- Keeps a small slide switch in its pocket inside the back of a battery toy.
- Datum: the middle of the switch, and the plane of two post faces beside it.
- The posts are 5.4 mm across, 9.2 mm to each side, with pilots for 2.6 x 8 tapping screws.
- The switch is 11.6 x 5.6 mm. Its back lies 1.8 mm below the post faces.
- Three pins in a row, 3 mm apart, stand 3 mm out of the switch's back. Wires are soldered to them and leave upward.
- A finger slides the knob with about 2 N, and may push it straight in with 10 N.
- Dry, indoors.
- One in each toy, 100,000 a year.

The switch lies deeper than the posts, and its pins come through where a plain bar would run. The piece is therefore a bridge with a notch.

A plate of 25 x 9 x 2 mm rests on both posts, with 2.9 mm holes for the screws. Two pads, 1.2 x 5.2 mm and 1.8 mm high, reach down to the ends of the switch's back. Between them an 8.4 mm wide notch, open at the top, lets pins and wires pass.

The notch leaves a strip 2.5 mm wide. A 10 N push puts 5 N on each pad, 4.2 mm from the screw: 5 x 4.2 / (2.5 x 2² / 6) = 13 MPa. ABS bears that with room to spare, though a much harder knock would not be safe.

Injection moulding forms plate, pads and holes in one shot, all along one direction of pull.

The model, in CadQuery:

```python
"""Switch retainer. A bridge behind the switch, with a notch that passes its pins and wires."""

import cadquery as cq

WALL = 1.6
CLEAR_D = 2.9
BACK_Y = 32.0
SWITCH_SIZE = (11.6, 5.6, 5.0)
RETAINER_Y, RETAINER_SIZE, RETAINER_SCREW_X = 23.6, (25, 9, 2.0), 9.2

(w, h, t), (switch_w, switch_h, switch_t) = RETAINER_SIZE, SWITCH_SIZE

notch = (
    cq.Workplane("XY")
    .center(0, h / 2 - 2)
    .rect(switch_w - 3.2, h)
    .extrude(t)
    .edges("|Z")
    .fillet(1)
)
feet = (
    cq.Workplane("XY")
    .pushPoints([(-(switch_w - 1.6) / 2, 0), ((switch_w - 1.6) / 2, 0)])
    .rect(1.2, switch_h - 0.4)
    .extrude(RETAINER_Y - (BACK_Y - WALL - switch_t))
)
retainer = (
    cq.Workplane("XY")
    .rect(w, h)
    .extrude(t)
    .edges("|Z")
    .fillet(2)
    .faces(">Z")
    .workplane(origin=(0, 0, t))
    .pushPoints([(-RETAINER_SCREW_X, 0), (RETAINER_SCREW_X, 0)])
    .hole(CLEAR_D)
    .cut(notch)
    .union(feet)
)

result = retainer
```
